Between a gearbox shaft and a wheel axle, torque must pass although the two may lie 0.5 mm off line. Each shaft ends in a 30 mm steel face with a slot across it, 8 mm wide and 4 mm deep, and the two slots stand at right angles. The faces are 4 mm apart. The gearbox side has a 14 mm bore through its middle. This loose piece links the slots. It carries up to 8 N m in both directions at 64 turns a minute, and slides a little in every turn. Lost motion should stay below 1 degree, because the wheel's speed is controlled. 100 a year.

A disc with a tongue on each face, crossed at 90 degrees, slides in one slot for each direction of offset and turns both shafts at the same speed. Phosphor bronze runs well against the steel slots, and as the cheaper, loose piece it should be the one that wears.

The disc is turned to 30 mm and parted off, then a tongue is milled on each face. The tongues are 7.9 mm wide, so each slot has 0.1 mm of play. Over 30 mm that is 0.4 degrees a slot from stop to stop, 0.8 in all. They stand 3.6 mm high in the 4 mm slots, and the web is 3.8 mm thick in the 4 mm gap, so the disc is never clamped. On the bored side the tongue bears only from 7 to 15 mm radius. At 8 N m the pressure peaks near 17 MPa at the rim.

The part in FreeCAD (millimetres):

```python
"""Coupling disc. Its crossed tongues slide in the slots of hub and axle."""

import FreeCAD as App
import Part
from FreeCAD import Vector

COUPLING_D = 30
DOG_WIDTH = 8
DOG_PLAY = 0.1
DISC_WEB = 3.8
DISC_LENGTH = 11

disc = Part.makeCylinder(COUPLING_D / 2, DISC_LENGTH, Vector(0, 0, -DISC_LENGTH / 2))

# Clear both sides of the upper tongue, which runs along x
side = Part.makeBox(
    2 * COUPLING_D,
    COUPLING_D,
    DISC_LENGTH,
    Vector(-COUPLING_D, (DOG_WIDTH - DOG_PLAY) / 2, DISC_WEB / 2),
)
upper = [side, side.rotated(Vector(0, 0, 0), Vector(0, 0, 1), 180)]

# Half a turn about the diagonal gives the lower tongue, along y
lower = [s.rotated(Vector(0, 0, 0), Vector(1, 1, 0), 180) for s in upper]

result = disc.cut(upper + lower)
Part.show(result)
```
